A circuit board lies above a robot's plastic deck, and its solder joints must not touch the deck. This piece fills the rear of the 1.6 mm gap and insulates; 500 a year.

Datum: centre line, above the drive axle; x forward, y left.
- The deck reaches back to x −66 and out to y ±32.
- Two 2.18 mm screws at (−53, ±27.6) clamp board, spacer and deck.
- A front plate of equal thickness ends at x −13.6, and at x −18 to the right of y −20. Its edge has a round socket of 3.25 mm radius at y 10 and a round tongue of 3 mm radius at y −12. Both plates lie loose until the board is on.

Keep clear of:
- header joints between |y| 21.6 and 29.2, forward of x −41.9 on the right and −32.8 on the left;
- battery tabs, 3 mm wide, at (−63.2, ±22.05);
- buzzer leads at (−31, −9.5) and (−31, −13.5);
- switch and charger leads, x −61.9 to −65, y 5 to 19.

The gap is an even 1.6 mm and all the detail is in plan, so sheet suits it. Black acrylic, 1.6 mm thick, insulates and is cut complete by laser, with no tool to pay for.

The plate is 64 mm wide at the rear, where the two screws pass through 2.4 mm holes. It narrows to 39.5 mm ahead of x −44 on the right and −36 on the left. Those steps stop just behind the header joints, and the waist passes inside them.

At the front edge a tongue of 3 mm radius enters the neighbour's socket, and a 3.25 mm socket takes its tongue. With 0.25 mm of play they drop together by hand and keep the loose plates in line while the board is laid on.

Notches 6.5 mm wide clear the battery tabs. The left one runs into a wider cut-out for the switch and charger leads. A 3 mm slot clears the buzzer's leads.

The model, in CadQuery:

```python
"""Rear spacer."""

import cadquery as cq

SIDES = (-1, 1)  # right, left
BAY_REAR = -66
BAY_HALF = 32
REAR_SCREW = (-53, 27.6)
CELL_PITCH = 14.7
CELL_YS = [(1.5 - k) * CELL_PITCH for k in range(4)]
CONTACT_X = (-63.45, -7.7)  # the backs of the battery's rear and front contact plates; the tabs stand on the rear ones
SPACER_T = 1.6
SPACER_SEAM = -13.6
SPACER_WAIST = 20
SPACER_KEY_R = 3
SPACER_SHOULDERS = (-44, -36)  # right, left
SWITCH_AT = (-62.6, 8.6)
BUZZER_AT = (-31, -11.5)
BUZZER_PITCH = 4
UNC2_CLEAR = 2.4


def about(middle, size):
    return middle - size / 2, middle + size / 2


def patch(xs, ys, r=0):
    """A plate of the spacer's thickness between two values on each axis."""
    size = [abs(b - a) for a, b in (xs, ys)]
    plate = cq.Workplane("XY").moveTo(sum(xs) / 2, sum(ys) / 2).rect(*size).extrude(SPACER_T)
    return plate.edges("|Z").fillet(r) if r else plate


SPACER_KEYS = [(SPACER_SEAM, 10), (SPACER_SEAM, -12)]
SPACER_PLAY = 0.25

spacer = patch((BAY_REAR, SPACER_SEAM - SPACER_PLAY), about(0, 2 * (SPACER_WAIST - SPACER_PLAY)))
for side, front in zip(SIDES, SPACER_SHOULDERS):
    spacer = spacer.union(patch((BAY_REAR, front), (0, side * BAY_HALF)))
    spacer = spacer.cut(patch((BAY_REAR - 3, CONTACT_X[0] + 2), about(side * CELL_YS[0], 6.5), 1))

key = cq.Workplane("XY").pushPoints(SPACER_KEYS[:1]).circle(SPACER_KEY_R).extrude(SPACER_T)
keyway = cq.Workplane("XY").pushPoints(SPACER_KEYS[1:]).circle(SPACER_KEY_R + SPACER_PLAY).extrude(SPACER_T)
screws = (
    cq.Workplane("XY")
    .pushPoints([(REAR_SCREW[0], side * REAR_SCREW[1]) for side in SIDES])
    .circle(UNC2_CLEAR / 2)
    .extrude(SPACER_T)
)
spacer = spacer.union(key).cut(keyway).cut(screws)

# room for the leads of the buzzer, the switch and the charging socket
buzzer = cq.Workplane("XY").pushPoints([BUZZER_AT]).slot2D(BUZZER_PITCH + 3, 3, 90).extrude(SPACER_T)
switch = patch((BAY_REAR - 3, SWITCH_AT[0] + 1.5), (SWITCH_AT[1] - 4.5, CELL_YS[0]), 1)
spacer = spacer.cut(buzzer).cut(switch)

result = spacer
```
